Two straps, each 25 mm wide, cross the top of a moulded petrol tank in an unmanned aircraft, and between each strap and the tank something soft has to stop the tank from rattling; four are needed a year. The gap is 7 mm, but the tank's height, up to 266 mm at a strap, may vary by 1 %, and at 3.8 g the full tank of 36 kg sinks onto its supports, away from the straps. The tank's top is flat over 250 mm across the aircraft, and spilt petrol can reach the place.

One per cent of 266 mm is 2.7 mm, so the real gap can be anything from 4.3 to 9.7 mm. Solid rubber can't follow that much. Closed-cell NBR sponge can, and it resists petrol and doesn't soak it up.

The free thickness is 10 mm. In the nominal gap it is squeezed to 7 mm, and with the lowest tank it still just touches. With the highest it is pressed to 4.3 mm, which sponge accepts.

It is a plain strip, 240 × 25 mm, laser cut from sheet. The width matches the strap, to which it is glued, so it lifts off with it. The length stays 5 mm inside the tank's flat top at each end, clear of the rounded edges.

The model, in build123d:

```python
"""Tank cushion."""

from build123d import *

PITCH = {3: 0.5, 4: 0.7, 5: 0.8, 6: 1, 8: 1.25, 10: 1.5, 12: 1.75}
LOW = (Align.CENTER, Align.CENTER, Align.MIN)
TANK_CUSHION = (240, 25, 10)


def drill(bores):
    """Sinks the holes into the piece that is being built."""
    for b in bores:
        with Locations(Plane(b.at, z_dir=b.along)):
            if b.kind == "blind":
                Cylinder((b.d - PITCH[b.d]) / 2, b.depth + 3 * PITCH[b.d], align=LOW, mode=Mode.SUBTRACT)
            Cylinder(b.d / 2, b.depth, align=LOW, mode=Mode.SUBTRACT)


def flat_bar(length, width, thickness, bores=()):
    with BuildPart() as piece:
        Box(length, width, thickness, align=LOW)
        drill(bores)
    return piece.part


result = flat_bar(*TANK_CUSHION)
```
